- Closes the free end of a 3D printer's sliding arm: joins its two rods and anchors one end of the drive belt.
- Datum: midway between the rods, on the outer face; y rearward, z up, mm.
- Rods: 8 diameter, at z ±28.5, ending flush with the outer face. They must be released with one hand tool.
- Belt anchor: a printed lever on the outer face. Its spigot, 8.9 across, is centred at y 8, z −7.5; a belt collar of the same diameter follows it, down to 17 deep. The lever's 2.9 mm tapping screw is at y −3.7, z 4.2.
- Every millimetre of thickness is lost from the arm's travel.
- Belt pull: 10 N steady, 27 N at stall.
- Dry room; 20 a year.

The belt collar needs 17 mm of depth, so 19 mm plywood is about as thin as this plate can be. It is routed to 40 × 88, with a rounded lobe of 15.5 radius about each rod.

The rods must come out again, so they are pinched. A 5.5 mm slot runs from each 8 mm hole toward the middle. An M6 furniture bolt crosses it from the rear edge into a steel cross dowel and draws the slot closed. The dowel spreads the pull over 11 mm of wood, its 18 mm less the 7 mm bolt hole, where a screw thread in plywood would strip with repeated use.

The bolt holes are the only work in the edge, drilled 35.4 deep in a jig. Little wood is left beyond the drill's point, so the bolts must not be longer than 35 mm.

A 9.3 mm hole takes the spigot and collar with 0.2 mm all round. A 2.1 mm pilot takes the lever's screw.

The part in build123d (millimetres):

```python
"""End plate. Its outer face lies on z = 0, and z runs into the plate.
x is the brief's y plus 15, so the rods are at x = 15; y is the brief's z."""

import math
from build123d import *

PLY = 19  # birch plywood, bought to 19 +-0.3; the printer's other plates have screws too long for 18 mm sheet
LEAD_IN = 0.5
ROD_D = 8
BUSH_D = 15
M6_BOLT_HOLE = 7
WOOD_PILOT = 2.1
BELT_BAND = 0.62
BELT_TOOTH = 0.7
IDLER_D = 13
DOWEL_L = 18
DOWEL_HOLE = 10.2
X_BELT_Y = 23
IDLER_R = IDLER_D / 2 + BELT_BAND / 2
X_ROD_Y = BUSH_D
X_ROD_Z = 28.5
LOBE_R, DOWEL_LOBE_R, BLEND_R = 15.5, 10, 10
DOWEL_Y, DOWEL_Z = 0.5, 17.5
BOLT_HOLE_L = 35.4
END_SLOT, SLOT_END, END_SLOT_REACH = 5.5, 10, 25.2
LEVER_ANGLE = 45
LEVER_SCREW = 16.5
SPIGOT_HOLE = 9.3
BELT_FOLD = (BELT_BAND + BELT_TOOTH) / 2  # half the way between the two strands that mesh in the collar
X_RODS = [(X_ROD_Y, X_ROD_Z), (X_ROD_Y, -X_ROD_Z)]
DOWELS = [(DOWEL_Y, DOWEL_Z), (DOWEL_Y, -DOWEL_Z)]
LEVER_RUN = LEVER_SCREW * math.cos(math.radians(LEVER_ANGLE))
X_LEVER = (X_BELT_Y, -IDLER_R - BELT_FOLD)
X_LEVER_SCREW = (X_LEVER[0] - LEVER_RUN, X_LEVER[1] + LEVER_RUN)


def rounded(*corners):
    """A closed outline through corners (x, y, radius)."""
    with BuildSketch() as sketch:
        Polygon(*[c[:2] for c in corners], align=None)
        for x, y, r in corners:
            if r:
                fillet(sketch.vertices().sort_by_distance((x, y, 0))[0], r)
    return sketch.sketch if sketch.faces()[0].normal_at().Z > 0 else rounded(*corners[::-1])


def field(x0, x1, y0, y1, r=0):
    return rounded((x0, y0, r), (x1, y0, r), (x1, y1, r), (x0, y1, r))


def discs(places, d):
    with BuildSketch() as sketch:
        with Locations(*places):
            Circle(d / 2)
    return sketch.sketch


def rod_slots(width, reach):
    """The slots that let the furniture bolts pinch the X rods."""
    with BuildSketch() as slots:
        for y, z in X_RODS:
            with Locations((y, math.copysign((reach + SLOT_END) / 2, z))):
                SlotOverall(reach - SLOT_END, width, rotation=90)
    return slots.sketch


def rod_bar(other):
    """The rounded bar that holds both X rods, blended into the rest of its plate."""
    with BuildSketch() as outline:
        add(discs(X_RODS, 2 * LOBE_R))
        add(field(X_ROD_Y - LOBE_R / 2, X_ROD_Y + LOBE_R, -X_ROD_Z, X_ROD_Z))
        add(other)
        fillet([v for v in outline.vertices() if X_ROD_Y - LOBE_R - 0.1 < v.X < X_ROD_Y - 5 and abs(v.Y) > DOWEL_Z + 5], BLEND_R)
    return outline.sketch


def end_outline():
    with BuildSketch() as lobe:
        with Locations((DOWEL_Y, 0)):
            SlotCenterToCenter(2 * DOWEL_Z, 2 * DOWEL_LOBE_R, rotation=90)
    return rod_bar(lobe.sketch)


with BuildPart() as plate:
    extrude(end_outline(), PLY)
    extrude(rod_slots(END_SLOT, END_SLOT_REACH), PLY, mode=Mode.SUBTRACT)
    with Locations(Pos(Z=PLY)):
        with Locations(*X_RODS):
            CounterSinkHole(ROD_D / 2, ROD_D / 2 + LEAD_IN, counter_sink_angle=90)
        with Locations(*DOWELS):
            Hole(DOWEL_HOLE / 2)
        with Locations(X_LEVER):
            Hole(SPIGOT_HOLE / 2)
        with Locations(X_LEVER_SCREW):
            Hole(WOOD_PILOT / 2)
    with Locations(*[Location((X_ROD_Y + LOBE_R, z, DOWEL_L / 2), (0, 90, 0)) for _, z in DOWELS]):
        Hole(M6_BOLT_HOLE / 2, BOLT_HOLE_L)

result = plate.part
```
